A small robotic hand has four finger servos standing in its palm. This part closes the palm's back and holds the servo leads against a tug. 300 a year, used indoors.

Datum: axis of the lower standoff; x toward the thumb, z toward the fingers.
- It rests on three M3 standoffs, at (0, 0), (0.8, 33.7) and (38.2, 33.7).
- Five flat leads pass backward through its plane as one bundle, 6.2 wide in x and 3.6 high, centred at (−18.7, −2.2). A cable tie 1 mm thick goes round them on the palm side. The leads carry plugs, so they can't be threaded through a closed hole.
- The servos warm up in long grips and need air. Their cases are centred near (−10.5, 17), (11, 24.5), (25.5, 29) and (41.5, 18).
- Above z = 39 the finger levers swing back through this plane.

This is a flat plate with hardly any load, so I laser-cut it from 3 mm black acrylic; 300 a year doesn't justify a tool. Three 3.4 mm holes take M3 screws into the standoffs.

For the leads I extend one side into an ear with a fork, open at its edge, so the leads slide in sideways with their plugs on. The fork is 4.2 high for the 3.6 bundle. With its tie round it the bundle is 5.6 high, so a backward pull draws the tie against the plate and stops there. A mouth 4.2 high too would let a sideways pull draw the bundle out, so over the ear's last 2 mm the mouth is only 1.6 mm high. Each lead is 3.3 mm wide and 1.1 thick, so it goes in flat, one at a time with its plug on, and is turned upright in the fork. Inside the mouth the fork is 8.2 long: four upright leads, pushed together, take 4.4 and leave 3.8 for the last one to turn in. Once the tie is on, the leads can't turn back, and the narrow mouth keeps them in.

Three vents with 2.5 mm corners let the warm air out: 13 × 24, 26 × 13 and 11 × 14 mm. The last two lie over the servos. The first lies mostly beside the little finger's: it uncovers 4.6 mm of that case's 12.2 mm width, and another 4.1 mm stands out past the plate's edge. The top edge ends at z = 37.7, below the swinging levers. The lower edge is arched.

The part in build123d (millimetres):

```python
"""Back cover, drawn flat: x and y here are the brief's x and z, with the lower standoff at (-16, 18.8). The face at z = 3 lies toward the palm."""

from collections import namedtuple
from build123d import *

SHEET = 4.5  # black cast acrylic
CARRIER_T = BACK_COVER_T = 3
THUMB_CHEEK_T = 8  # the thumb's root bearing
SHEET_TOLERANCE = 0.15  # cast sheet varies by more: it is bought sorted by thickness, and gauged before it is cut
SHEET_PLAY = 2 * SHEET_TOLERANCE  # across a sheet, in a slot or on a bush
SLOT = SHEET + SHEET_PLAY
M2, M2_5, M3 = 2, 2.5, 3
CLEAR = {M2: 2.2, M2_5: 2.7, M3: 3.4}
CUT_CLEAR = {M2: 2.4, M2_5: 2.9}  # slots and cut holes for a screw
INSERT_D = 3
FLANGE_T, BUSH_BORE, PIVOT_CHAMFER = 0.5, 2.6, 0.2
Bush = namedtuple("Bush", "name hole flange span")
PIVOT_BUSH = Bush("Pivot bush", 5, 9.5, FLANGE_T + SLOT)
KNUCKLE_BUSH = Bush("Knuckle bush", 4, 7.5, 2 * (FLANGE_T + SHEET) + FLANGE_T + SHEET_PLAY)  # through first phalanx, shim and lug cheek
THUMB_BUSH = Bush("Thumb bush", KNUCKLE_BUSH.hole, PIVOT_BUSH.flange, FLANGE_T + THUMB_CHEEK_T + SHEET_PLAY)  # through the thumb's cheek
BUSHES = (PIVOT_BUSH, KNUCKLE_BUSH, THUMB_BUSH)
LAYER_GAP = FLANGE_T + SHEET_PLAY / 2
EYE_HOLE, EYE_CHAMFER = 3, 0.2
CHEEK_Z = -SHEET / 2
FIRST_Z = CHEEK_Z - LAYER_GAP - SHEET  # first phalanx and fingertip
MIDDLE_Z = FIRST_Z - LAYER_GAP - SHEET  # lug cheek and middle phalanx
LUG_OFFSET = MIDDLE_Z + SHEET / 2
KNUCKLE = (14, 4)
STRUT_ANCHOR = (-1, 7)
FINGER_TABS, ANCHOR_TABS = (5.5, 4.5), (5, 3.5)  # from the cheek's screw, wide
FINGER_TRAVEL, LITTLE_TRAVEL = (-20, 54.2), (-20, 49.7)  # of the knuckle: open, and shut with the tip on the hand's front cover
THUMB_TRAVEL = (-71, 6.5)  # shut, its tip lies over the ring finger's
FIRST_L = 34.5
FIRST_LINK = (-7.5, 38)
FIRST_ROD = (10, -4.5)  # the lever that the push rod works
Middle = namedtuple("Middle", "name length strut stop corners")
LONG = Middle("Middle phalanx", 35.5, (2, -13), (-0.5, 25.5),
              [(-2, -17, 3.5), (6, -17, 3.5), (7, 0, 30), (5.3, 16, 60), (7.3, 42.5, 6.3), (-7.3, 42.5, 6.3), (-6.3, 18, 60), (-8, -1, 12)])
SHORT = Middle("Little middle phalanx", 26.5, (-1, -14.5), (-0.5, 16.5),
               [(-4.5, -18.5, 3.5), (3.5, -18.5, 3.5), (7, 0, 30), (5.5, 12, 40), (7, 32.5, 6), (-7, 32.5, 6), (-6.3, 13, 40), (-8, -1, 12)])
THUMB_MIDDLE = Middle("Thumb middle phalanx", 20.5, (-9.5, 2), (4.5, 11),
                      [(-6.5, -8, 4.5), (8.5, -8, 7), (7.5, 8, 20), (7.3, 27.5, 6.5), (-7.5, 27.5, 6.5), (-6.5, 7.5, 5), (-13.5, 5.5, 3), (-13.5, -1.5, 3), (-7, -2, 1)])
TIP_LINK = (4, -4.5)
THUMB_TIP_LINK = (5.5, -5.5)
Link = namedtuple("Link", "name length width bends")
STRUT = Link("Finger strut", 30.5, 4.6, [(5, 9.5, 4), (15, -7, 5.5)])
THUMB_STRUT = Link("Thumb strut", 41, 5.2, [(0, -9.5, 8), (16.5, -9, 8.5), (23, 8.7, 8), (40.5, 8.2, 8)])
LONG_LINK = Link("Tip link", 28, 4.6, [(14, -7.5, 26)])
SHORT_LINK = Link("Short tip link", 18, 4.6, [(9, -5, 15)])
STRAIGHT_LINK = Link("Thumb tip link", 13.5, 4.6, [])
LINKS = (STRUT, THUMB_STRUT, LONG_LINK, SHORT_LINK, STRAIGHT_LINK)
THUMB_TILT, THUMB_ANCHOR = 20, (6, -10)
THUMB_KNUCKLE = (0, 15)
THUMB_L, THUMB_ROD = 23.5, (-8, 3.7)
THUMB_LINK = (-4.5, 27.3)  # the tip folds only a little, so that it reaches the fingers
THUMB_BOLT = 5.5
WIRE, LEAD_Z = 1.1, -12.4
Digit = namedtuple("Digit", "name root fan curl travel middle link servo rod")
FAN, FAN_STEP = -16, 9.5
FINGERS = [
    Digit("index", (37.5, 62), FAN, -4, FINGER_TRAVEL, LONG, LONG_LINK, (23, 32, 26), 36),
    Digit("middle", (17.3, 75.3), FAN + FAN_STEP, 17, FINGER_TRAVEL, LONG, LONG_LINK, (9.3, 42.5, 0), 36.5),
    Digit("ring", (-5.5, 71.8), FAN + 2 * FAN_STEP, 23, FINGER_TRAVEL, LONG, LONG_LINK, (-5, 38, 0), 36.5),
    Digit("little", (-25, 62.5), FAN + 3 * FAN_STEP, 35, LITTLE_TRAVEL, SHORT, SHORT_LINK, (-26.5, 30.3, 0), 34.5),
]
THUMB = Digit("thumb", (37.4, 15), -90 - THUMB_TILT, -70, THUMB_TRAVEL, THUMB_MIDDLE, STRAIGHT_LINK, (2, 17.5, 100), 33)
INDEX, MIDDLE, RING, LITTLE = FINGERS
COVER_MID, COVER_HALF, POST_HALF, POST_Z = 3.5, 32, 18.7, 52.5
POSTS = [(COVER_MID - POST_HALF, POST_Z), (COVER_MID + POST_HALF, POST_Z), (-16, 18.8)]
COVER_ARCH = [(-8.5, 37, 11), (12, 37, 11), (21.5, 27.5, 8)]
COVER_TOP = [(COVER_MID + 11, 61, 7), (COVER_MID, 54, 9), (COVER_MID - 11, 61, 7), (COVER_MID - COVER_HALF, 50.5, 1)]
BACK_EAR = [(COVER_MID - COVER_HALF, 22, 3), (-41.5, 22, 1.5), (-41.5, 11.2, 1.5)]  # forks round the leads
BACK_COVER = [*BACK_EAR, (-12, 11.2, 5), *COVER_ARCH, (33, 32, 6), (37, 37.5, 1.5), (34, 52, 1.5), (24, 56.5, 5), (-17, 56.5, 5), COVER_TOP[-1]]
VENTS, VENT_R = [((-18.5, 35.8), 13, 24), ((3.5, 46.5), 26, 13), ((25, 40.3), 11, 14)], 2.5  # over and beside the finger servos: middle, wide, high
WRIST_Z, WRIST_BOLT = 5.3, 10
WRIST_TOP_BOLT = (-15.7, 34)  # through palm and carrier, behind the hand's front cover
LEAD_PITCH = 1.2
LOOM_X, LOOM_Z, LOOM_UNDER = -32.3, 16.6, 12.6  # where they pass the palm's edge
LEAD_TIE, TIE_HOLE, TIE_SPAN = (-13.5, 26), 3.2, 5  # through two holes, it holds three leads down on the carrier, away from the thumb's crank


def tied(layer, y):
    """Corners of a lead that lies in that layer under the tie, and goes on at y beside the lower standoff."""
    (x, z), low = LEAD_TIE, -CARRIER_T - WIRE / 2 - layer * LEAD_PITCH
    return [(x + 2.5, low, z), (x - 3.3, low, z), (-24.8, y, LOOM_Z)]


LEADS = [
    (THUMB, 4.5, [(-12.5, -LEAD_Z, LOOM_UNDER), (-19.5, -LEAD_Z, LOOM_UNDER), (-25, -LEAD_Z, LOOM_Z)], LOOM_Z),
    (INDEX, 5.5, [(11.5, -7.6, 21.2), (6.5, -7.3, 26), (1, -4.9, 26.4), (-7, -4.9, 26.4), *tied(0, -4.8)], LOOM_Z),
    (MIDDLE, 4.5, [(1, -7.6, 26.4), (-7, -6.1, 26.4), *tied(1, -6)], LOOM_Z),
    (RING, 4, tied(2, -7.2), LOOM_Z),
    (LITTLE, 3.5, [(LITTLE.servo[0], -8.8, LOOM_UNDER)], LOOM_UNDER),
]
LOOM_MID = LOOM_X - (len(LEADS) - 1) * LEAD_PITCH / 2
BUNDLE, FORK_PLAY = (6.2, 3.6), 0.6  # the five leads side by side
FORK_L, FORK_MOUTH = 8.2, 1.6  # long inside the mouth, and the mouth's height: a lead passes it only flat


def on_palm(digit):
    """A digit's frame in the palm's sketch: x across the digit, y along the row of its tabs."""
    return Pos(*digit.root) * Rot(0, 0, digit.fan)


def flat(place):
    return round(place.position.X, 3), round(place.position.Y, 3)


CHEEK_FEET = [*((on_palm(f), FINGER_TABS) for f in FINGERS), (on_palm(THUMB) * Pos(LUG_OFFSET, 0), ANCHOR_TABS)]
THUMB_SEAT = on_palm(THUMB) * Pos(CHEEK_Z + THUMB_CHEEK_T / 2, 0)
THUMB_FEET = [flat(THUMB_SEAT * Pos(0, side * THUMB_BOLT)) for side in (-1, 1)]  # inner, outer
WRIST_BOLTS = [(-WRIST_BOLT, WRIST_Z), (WRIST_BOLT, WRIST_Z), WRIST_TOP_BOLT]
TIE_HOLES = [(LEAD_TIE[0], LEAD_TIE[1] + side * TIE_SPAN / 2) for side in (-1, 1)]
HOLES = {
    "Palm plate": [("cut", CLEAR[M3], POSTS), ("cut", TIE_HOLE, TIE_HOLES), ("drill", CLEAR[M2], [flat(foot) for foot, _ in CHEEK_FEET]), ("drill", CLEAR[M2_5], [*WRIST_BOLTS, *THUMB_FEET])],
    "Servo carrier": [("cut", CLEAR[M3], POSTS), ("cut", TIE_HOLE, TIE_HOLES), ("cut", CUT_CLEAR[M2_5], [WRIST_TOP_BOLT])],
    "Cover": [("cut", CLEAR[M3], POSTS)],
    "Back cover": [("cut", CLEAR[M3], POSTS)],
    "Lug cheek": [("ream", KNUCKLE_BUSH.hole, [KNUCKLE]), ("tap", M2, [STRUT_ANCHOR])],
    "Tab cheek": [("tap", M2_5, [KNUCKLE])],
    "Thumb cheek": [("ream", THUMB_BUSH.hole, [THUMB_KNUCKLE])],
    "Anchor cheek": [("drill", INSERT_D, [THUMB_ANCHOR])],
    "First phalanx": [("ream", KNUCKLE_BUSH.hole, [(0, 0)]), ("drill", CLEAR[M2], [FIRST_ROD]), ("tap", M2_5, [(0, FIRST_L)]), ("tap", M2, [FIRST_LINK])],
    "Thumb first phalanx": [("drill", CLEAR[M2], [THUMB_ROD]), ("drill", BUSH_BORE, [(0, 0), (0, THUMB_L)]), ("drill", INSERT_D, [THUMB_LINK])],
    "Fingertip": [("tap", M2_5, [(0, 0)]), ("tap", M2, [TIP_LINK])],
    "Thumb fingertip": [("drill", BUSH_BORE, [(0, 0)]), ("drill", INSERT_D, [THUMB_TIP_LINK])],
    **{m.name: [("ream", PIVOT_BUSH.hole, [(0, 0), (0, m.length)]), ("drill", CLEAR[M2], [m.stop]), ("drill", INSERT_D, [m.strut]) if m is THUMB_MIDDLE else ("tap", M2, [m.strut])]
       for m in (LONG, SHORT, THUMB_MIDDLE)},
    **{k.name: [("ream", EYE_HOLE, [(0, 0), (k.length, 0)])] for k in LINKS},
}
MOUTH = {EYE_HOLE: EYE_CHAMFER, **{bush.hole: PIVOT_CHAMFER for bush in BUSHES}}
ENTERED_BELOW = ("Thumb cheek", STRUT.name, THUMB_STRUT.name)


def outline(corners):
    with BuildSketch() as sketch:
        with BuildLine():
            FilletPolyline(*[c[:2] for c in corners], radius=[c[2] for c in corners], close=True)
        make_face()
    return sketch.sketch


def drilled_plate(name, sketch, thickness=SHEET):
    with BuildPart() as plate:
        extrude(sketch, amount=thickness, dir=(0, 0, 1))
        for kind, diameter, places in HOLES[name]:
            with Locations(*places):
                Hole(diameter / 2)
            if kind == "ream":
                chamfer(plate.edges(Select.LAST).filter_by(GeomType.CIRCLE).group_by(Axis.Z)[0 if name in ENTERED_BELOW else -1], MOUTH[diameter])
    return plate.part


with BuildSketch() as sketch:
    add(outline(BACK_COVER))
    with Locations((LOOM_MID + (BUNDLE[0] + FORK_PLAY) / 2, LOOM_Z)):
        RectangleRounded(FORK_L, BUNDLE[1] + FORK_PLAY, 1, align=(Align.MAX, Align.CENTER), mode=Mode.SUBTRACT)
    with Locations((LOOM_MID, LOOM_Z)):  # the mouth, out through the ear's edge
        Rectangle(2 * BUNDLE[0], FORK_MOUTH, align=(Align.MAX, Align.CENTER), mode=Mode.SUBTRACT)
    for middle, *size in VENTS:
        with Locations(middle):
            RectangleRounded(*size, VENT_R, mode=Mode.SUBTRACT)

result = drilled_plate("Back cover", sketch.sketch, BACK_COVER_T)
```
